- Front cover of a laboratory tower's nose, round three dosing pumps, with the mains switch above them.
- Millimetres from tower rear (x), connection side (y) and bench (z).
- Steel frame inside: y = 294 to 421, front x = 432; M4 nuts in both sides at x = 379, z = 60 and 428.
- Neighbouring covers end at x = 370.5 and z = 490; outer sides flush at y = 290 and 425, lower edges at z = 20.
- Pumps: 68 square, out to x = 473, at y = 357.5, z = 126, 240 and 354. Tubes leave sideways 17 above and below centre, x = 454 to 466.
- Clear door: back x = 487.5, z = 69 to 393. It turns on 4 mm pins at x = 481, y = 399, which end at z = 60 and 402; its heel sweeps 11.6 round them. Catch magnet 6 × 3 at y = 298.5, z = 197.
- Rocker switch: 22 × 30 opening, facing the user. Name plate: 72 × 48.
- Wiped with 70% ethanol.
- 300 yearly, little tooling money.

This shape has deep bays, side notches and a sloping brow. At 300 a year an injection mould would not pay, so it is cast in polyurethane and painted. Brow, chin and cheeks are hollowed from behind to a wall of about 4 mm, because thick lumps would shrink and leave sinks.

- Each pump sits in a bay 107 mm wide and 98 mm high, and comes through a 70 mm square opening with 1 mm to spare all round.
- Side notches reach back to x = 448, 6 mm behind the tubes, so the tubes leave with the door shut.
- A pocket runs the full height beside the hinge. Its cheek is 12 mm from the axis, just outside the heel's 11.6 mm sweep. The pins turn in 4.4 mm holes.
- The magnet's seat is 3 mm deep, so the magnet lies flush.
- The brow slopes at 60° and turns the switch and name plate toward the user. The plate's recess is 72.6 × 48.6 mm, which gives the plate 0.3 mm of play a side. At the plate's own size, 72 × 48 mm, it would have no play, and paint would make it tighter still.
- The sides slip over the frame with 0.3 mm of play each, and screw heads sit in 1.5 mm recesses.

The model, in CadQuery:

```python
"""Pump bezel."""

import cadquery as cq

WALL = 4
GAP = 0.5
WIDTH = 425
FLOOR = 20
SEAM = 490
NOSE_Y, BEZEL_X, BROW_X, FRAME_X, NOSE_X = 290, 371, 408, 432, 487
PUMP_Y = (NOSE_Y + WIDTH) / 2
PUMP_ZS = (126, 240, 354)
PUMP_SIZE = 68
CHEEK, NOTCH_X, NOTCH_H, BAY_BELOW, BAY_ABOVE = 14, 448, 57, 58, 40
NOSE_SCREW_ZS = (60, 428)
SEAM_SCREW = 8
DOOR_AXIS = (481, 399)
CATCH = (NOSE_Y + 8.5, 197)


def block(low, high):
    return cq.Workplane("XY").box(*(b - a for a, b in zip(low, high)), centered=False).translate(low)


def side_plane(y):
    return cq.Workplane("XZ", origin=(0, y, 0))


SLOPE_FOOT = (443, 429)
SLOPE = cq.Plane(
    origin=((BROW_X + SLOPE_FOOT[0]) / 2, 0, (SEAM - GAP + SLOPE_FOOT[1]) / 2),
    xDir=(0, 1, 0),
    normal=(SEAM - GAP - SLOPE_FOOT[1], 0, SLOPE_FOOT[0] - BROW_X),
)
SWITCH_Y = 396
SWITCH_CUT = (22, 30)
BEZEL_PLAY = 0.3  # a side, over the nose frame
HEEL = (DOOR_AXIS[0] - 13, DOOR_AXIS[1] - 4)
HINGE_ZS = (PUMP_ZS[0] - BAY_BELOW, PUMP_ZS[2] + BAY_ABOVE)
INNER_WIDTH = WIDTH - NOSE_Y - 2 * (WALL - BEZEL_PLAY)


def bezel_core(blank):
    """Hollows brow, chin, cheeks and shelves from behind to an even wall, and leaves bosses for hinge pins and magnet"""
    core = (
        blank.faces("<Y").wires().toPending()
        .offset2D(-WALL)
        .extrude(-INNER_WIDTH, combine=False)
        .translate((0, WALL - BEZEL_PLAY, 0))
        .intersect(block((FRAME_X, 0, 0), (NOSE_X, WIDTH, SLOPE_FOOT[1] + WALL)))
    )
    for z in PUMP_ZS:
        core = core.cut(block((FRAME_X, NOSE_Y + CHEEK - WALL, z - BAY_BELOW - WALL), (NOSE_X, WIDTH - CHEEK + WALL, z + BAY_ABOVE + WALL)))
    return (
        core
        .cut(block((HEEL[0] - WALL, HEEL[1] - WALL, HINGE_ZS[0]), (NOSE_X, WIDTH - CHEEK + WALL, HINGE_ZS[1])))
        .cut(block((DOOR_AXIS[0] - 6, DOOR_AXIS[1] - 6, 0), (NOSE_X, DOOR_AXIS[1] + 6, SEAM)))
        .cut(block((NOSE_X - WALL - 2, NOSE_Y, CATCH[1] - 6), (NOSE_X, NOSE_Y + CHEEK, CATCH[1] + 6)))
    )


top = SEAM - GAP
notches = [
    p
    for z in PUMP_ZS[::-1]
    for p in (
        (NOSE_X, z + NOTCH_H / 2 + 4),
        (NOTCH_X, z + NOTCH_H / 2),
        (NOTCH_X, z - NOTCH_H / 2),
        (NOSE_X, z - NOTCH_H / 2 - 4),
    )
]
side = [
    (BEZEL_X, top), (BROW_X, top), SLOPE_FOOT, (NOSE_X, 419), *notches,
    (NOSE_X, 58), (442, 46), (440, FLOOR), (BEZEL_X, FLOOR),
]
blank = (
    side_plane(NOSE_Y).polyline(side).close().extrude(NOSE_Y - WIDTH)
    .edges("|Y").filter(lambda e: 441 < e.Center().x < NOTCH_X + 1).fillet(4)  # inner corners
    .edges("|Y and >X").fillet(7)  # outer corners
)
bezel = blank.faces("|Y").edges().filter(lambda e: e.Center().x > BROW_X).fillet(3)

cavity = (
    side_plane(NOSE_Y + WALL - BEZEL_PLAY)
    .polyline([(BEZEL_X, top), (BROW_X - 4.6, top), (FRAME_X, 440), (FRAME_X, FLOOR), (BEZEL_X, FLOOR)])
    .close()
    .extrude(-INNER_WIDTH)
)
bezel = bezel.cut(cavity).cut(bezel_core(blank))

for z in PUMP_ZS:
    bezel = bezel.cut(block((FRAME_X + WALL, NOSE_Y + CHEEK, z - BAY_BELOW), (NOSE_X, WIDTH - CHEEK, z + BAY_ABOVE)))
    bezel = bezel.cut(cq.Workplane("XY").box(3 * WALL, PUMP_SIZE + 2, PUMP_SIZE + 2).translate((FRAME_X, PUMP_Y, z)))
bezel = bezel.cut(block((*HEEL, HINGE_ZS[0]), (NOSE_X, WIDTH - CHEEK, HINGE_ZS[1])))  # the door's heel swings in here

bezel = bezel.cut(cq.Workplane(SLOPE).center(SWITCH_Y, 0).box(*SWITCH_CUT, 3 * WALL))

# recess for the name plate of 72 x 48, with 0.3 of play a side
name_plate = cq.Sketch().rect(72.6, 48.6).vertices().fillet(4)
bezel = bezel.cut(cq.Workplane(SLOPE).center(338, 0).placeSketch(name_plate).extrude(-0.6))

# screw seats in both cheeks, magnet, hinge pins
screw_x = BEZEL_X + SEAM_SCREW
bezel = (
    bezel
    .copyWorkplane(side_plane(NOSE_Y))
    .pushPoints([(screw_x, z) for z in NOSE_SCREW_ZS])
    .cboreHole(5.3, 10, 1.5, WALL + 0.5)
    .copyWorkplane(cq.Workplane("ZX", origin=(0, WIDTH, 0)))
    .pushPoints([(z, screw_x) for z in NOSE_SCREW_ZS])
    .cboreHole(5.3, 10, 1.5, WALL + 0.5)
    .copyWorkplane(cq.Workplane("YZ", origin=(NOSE_X, 0, 0)))
    .pushPoints([CATCH])
    .hole(6.3, 3)
    .copyWorkplane(cq.Workplane("XY", origin=(0, 0, SEAM)))
    .pushPoints([DOOR_AXIS])
    .hole(4.4)
)

result = bezel
```
